Please design the underside cover of a small servo. It closes the case, backs the circuit board and traps the lead's rubber strain relief. Take z from the servo's underside and x from the body's centre.

- Case above: seam at z 5.7, 40.8 × 20.1 mm outside, wall 1.1 mm.
- Four 2 mm screws on 36 × 15 mm, heads 3.8 mm across and 1.7 high, seated at z 2 and not standing proud.
- Board: 32.6 × 15.6 mm, x −17.6 to 15, z 2.9 to 3.7. Its two −x corners are cut away round the screws, beyond x −15.7 and y ±5.2. Solder tags under it reach z 1.9.
- Motor: 17 mm across at x 9.75, down to z 3.7.
- Strain relief in the −x end, centred at z 4.3: neck 5.6 wide, 3.2 high and 1.5 long, to be squeezed 0.4 mm in height; inner flange 7.2 × 3.7 × 0.9 mm.

The lead may be pulled with 15 N. The servo is used dry. We make 100,000 a year.

The cover is a shallow tray, moulded in PA6-GF30, whose glass stiffens the thin floor, and parted at the seam. The floor is 1.1 mm thick, which leaves 1.8 mm under the board for tags and small parts.

The screw heads sit in corner recesses of 2.4 mm radius. The recesses have 0.8 mm of plastic over them, which forms steps at z 2.8. These lie 0.1 mm under the board and back its −x end.

The −x wall is 1.5 mm thick to fill the strain relief's neck. Its notch is 5.6 mm wide and 2.8 mm high, open at the seam, so the relief drops in and the closed case squeezes it by the 0.4 mm asked. A pocket behind takes the flange.

Lips 0.8 mm high along the two long sides enter the case above with 0.05 mm of play. They are broken beside the motor, which would otherwise hit them. The outer edge slopes in by 1.2 mm over the lowest 2 mm.

The part in build123d (millimetres):

```python
"""Bottom cover."""

from math import radians, tan
from build123d import *

LENGTH = 40.8
WIDTH = 20.1
CORNER_R = 1.0
DRAFT = 0.5
EDGE_R = 0.2
LEAD_IN = 0.3
FOOT_Z, FOOT_INSET = 2.0, 1.2
LOWER_SEAM = 5.7
OUT_X = -10.2
LAST_CENTRES = 11.4
FIRST_CENTRES = 8.55
MID_X = OUT_X + LAST_CENTRES
MOTOR_X = MID_X + FIRST_CENTRES
WALL = 1.1
BOTTOM_END_WALL = 1.5
INSIDE_R = 0.3
LIP_T, LIP_H, LIP_PLAY, LIP_BREAK = 0.8, 0.8, 0.05, 8.4
SCREW_PITCH, HEAD_RECESS_R = (36.0, 15.0), 2.4
POST_R = 2.0
SCREW_CLEARANCE = 2.2
RECESS_ROOF = 0.8  # over the heads of the case screws
MOTOR_Z = 20.7
MOTOR_D = 17.0
MOTOR_L = 17.0
BOARD_Z = MOTOR_Z - MOTOR_L
LEAD_Z = 4.3
RELIEF_FLANGE, RELIEF_FLANGE_T = (7.2, 3.7), 0.9
RELIEF_NECK = (5.6, 3.2)
RELIEF_SQUEEZE = 0.4  # the closed case squeezes the neck's rubber by a fifth, onto the lead
NOTCH = (RELIEF_NECK[0], RELIEF_NECK[1] - RELIEF_SQUEEZE)


def level(z):
    return Plane.XY.offset(z)


def lean(height, angle=DRAFT):
    return height * tan(radians(angle))


def outline(z, inset=0.0, posts=None):
    """The case's plan at height z, drawn in by inset; posts is the radius of the four corner posts that stay."""
    inset += lean(abs(z - LOWER_SEAM))
    with BuildSketch(level(z)) as plan:
        RectangleRounded(LENGTH - 2 * inset, WIDTH - 2 * inset, max(CORNER_R - inset, EDGE_R))
        if posts:
            add(corners(0, posts), mode=Mode.SUBTRACT)
    return plan.sketch


def corners(z, radius):
    """Four blocks that fill the corners, rounded about the case screws."""
    side = WIDTH / 2
    with BuildSketch(level(z)) as plan:
        with GridLocations(SCREW_PITCH[0] + side - 2 * radius, SCREW_PITCH[1] + side - 2 * radius, 2, 2):
            RectangleRounded(side, side, radius)
    return plan.sketch


def disc(z, d, x=0.0):
    with BuildSketch(level(z)) as plan:
        with Locations((x, 0)):
            Circle(d / 2)
    return plan.sketch


def strip(z, x0, x1, width, radius=EDGE_R):
    with BuildSketch(level(z)) as plan:
        with Locations(((x0 + x1) / 2, 0)):
            RectangleRounded(x1 - x0, width, radius)
    return plan.sketch


def lips(z, inset, breaks):
    """A rim on the seam at z that enters the next piece, with a lead-in; it is broken at the corner posts and by breaks (x, length, width)."""
    inset += lean(abs(z - LOWER_SEAM))
    with BuildPart() as rim:
        with BuildSketch(level(z)):
            Rectangle(LENGTH - 2 * inset, WIDTH - 2 * inset)
        extrude(amount=LIP_H)
        chamfer(rim.faces().sort_by(Axis.Z)[-1].edges(), LEAD_IN)
        with BuildSketch(level(z)):
            Rectangle(LENGTH - 2 * (inset + LIP_T), WIDTH - 2 * (inset + LIP_T))
            add(corners(0, POST_R + 2 * LIP_PLAY))
            for x, length, width in breaks:
                add(strip(0, x - length / 2, x + length / 2, width))
        extrude(amount=LIP_H, mode=Mode.SUBTRACT)
    return rim.part


side_wall = WALL + LIP_PLAY + LIP_T
room_l, room_w = LENGTH - 2 * BOTTOM_END_WALL, WIDTH - 2 * side_wall
step_z = FOOT_Z + RECESS_ROOF
with BuildPart() as cover:
    extrude(outline(LOWER_SEAM), FOOT_Z - LOWER_SEAM, taper=DRAFT)
    loft([outline(FOOT_Z), Pos(0, 0, -FOOT_Z) * outline(FOOT_Z, FOOT_INSET)])
    extrude(corners(0, HEAD_RECESS_R), FOOT_Z, mode=Mode.SUBTRACT)

    # Room for the board's parts, stepped over the screw recesses; the steps back the board's free end
    with BuildSketch(level(step_z)):
        Rectangle(room_l, room_w)
        add(corners(0, POST_R), mode=Mode.SUBTRACT)
    extrude(amount=LOWER_SEAM - step_z, mode=Mode.SUBTRACT)
    with BuildSketch(level(WALL)):
        Rectangle(room_l - FOOT_INSET / 2, room_w)
        add(corners(0, HEAD_RECESS_R + RECESS_ROOF), mode=Mode.SUBTRACT)
    extrude(amount=step_z - WALL, mode=Mode.SUBTRACT)
    fillet(cover.faces().filter_by(Plane.XY).filter_by_position(Axis.Z, WALL - EDGE_R, WALL + EDGE_R).edges(), INSIDE_R)

    # Lips that locate the middle case, broken where the motor comes near the wall
    add(lips(LOWER_SEAM, WALL + LIP_PLAY, [(MOTOR_X, LIP_BREAK, WIDTH), (0, LENGTH, SCREW_PITCH[1])]))
    extrude(disc(LOWER_SEAM, MOTOR_D + 2 * EDGE_R, MOTOR_X), BOARD_Z - EDGE_R - LOWER_SEAM, mode=Mode.SUBTRACT)

    # Notch for the strain relief, room for its inner flange, and screw holes
    with Locations((-room_l / 2, 0, LEAD_Z)):
        Box(RELIEF_FLANGE_T, *(size + 2 * EDGE_R for size in RELIEF_FLANGE), align=(Align.MIN, Align.CENTER, Align.CENTER), mode=Mode.SUBTRACT)
    with Locations((-LENGTH / 2, 0, LOWER_SEAM)):
        Box(4 * BOTTOM_END_WALL, *NOTCH, align=(Align.CENTER, Align.CENTER, Align.MAX), mode=Mode.SUBTRACT)
    with Locations(level(LOWER_SEAM)):
        with GridLocations(*SCREW_PITCH, 2, 2):
            Hole(SCREW_CLEARANCE / 2, LOWER_SEAM - FOOT_Z)

result = cover.part
```
